In a two-blade rotor turning at 1,500 rpm, one shaft runs through the hub and holds both blade grips, each of which pulls outward with 3.1 kN. Measured from the rotor axis to either side, it floats in rubber rings for an 8 mm shaft from 13.5 to 20.5 mm and carries ball bearings of 8 mm bore from 21 to 26 and from 57.8 to 62.8 mm, and between them a thrust bearing from 53 to 57.3 mm and a 0.5 mm shim; through these the pull arrives at the outer face of the outer bearing's inner ring, where there is 14 mm of free length for a removable stop. The bearings go on from the ends, the shaft also bends as the blades flap, and 60 are needed a year.

Everything slides on from the ends, so the shaft keeps one diameter of 8 mm throughout. It is 125.6 mm long, which brings each end level with the outer bearing's face. A screw with a washer can then catch the inner ring.

Each end has an M5 thread 13 mm deep. For the pull this is the weakest place, since the thread leaves a ring of π/4 × (8² − 5²) = 30.6 mm². The pull gives 3,100 / 30.6 = 101 MPa there, before bending is added.

The bending is greatest between the two inner bearings and fades towards the outer ones, so the inner end of the thread feels less than a third of it. In the middle the full shaft has 50.3 mm² and a section modulus of 50.3 mm³: the pull gives 3,100 / 50.3 = 62 MPa, and each N m of bending adds 1,000 / 50.3 = 20 MPa, against about 7 MPa at the thread. Above some 3 N m the middle is therefore the weaker place. How much the flapping blades bend it must still be worked out before the shaft is made.

The bending reverses with every turn as the blades flap, so I choose 42CrMo4, hardened through and tempered to about 35 HRC, as it would be brittle straight from the quench. It is tapped and centred first, turned with grinding stock, hardened and tempered, then ground to fit the bearings. Small chamfers of 0.3 mm help the rings on.

The part in CadQuery (millimetres):

```python
"""Spindle. It runs along z from one end at z = 0; the rotor axis crosses it at mid-length, z = 62.8."""

import cadquery as cq

PITCH = {3: 0.5, 4: 0.7, 5: 0.8, 6: 1.0, 8: 1.25}
LEAD_IN = 0.3
THRUST_W = 4.3
SHIM_T = 0.5
SPINDLE_D = 8
GRIP_SEAT = 53
SPINDLE_HALF = GRIP_SEAT + THRUST_W + SHIM_T + 5


def tapped(body, size, end, depth):
    """A blind thread, drilled four pitches deeper."""
    return (
        body.faces(end).workplane(origin=(0, 0, 0)).hole(size, depth)
        .faces(end).workplane(origin=(0, 0, 0)).hole(round(size - PITCH[size], 1), depth + 4 * PITCH[size])
    )


d = SPINDLE_D
length = 2 * SPINDLE_HALF
size = 5
depth = 13

piece = cq.Workplane("XY").circle(d / 2).extrude(length).edges("%CIRCLE").chamfer(LEAD_IN)
piece = tapped(piece, size, "<Z", depth)
piece = tapped(piece, size, ">Z", depth)

result = piece
```
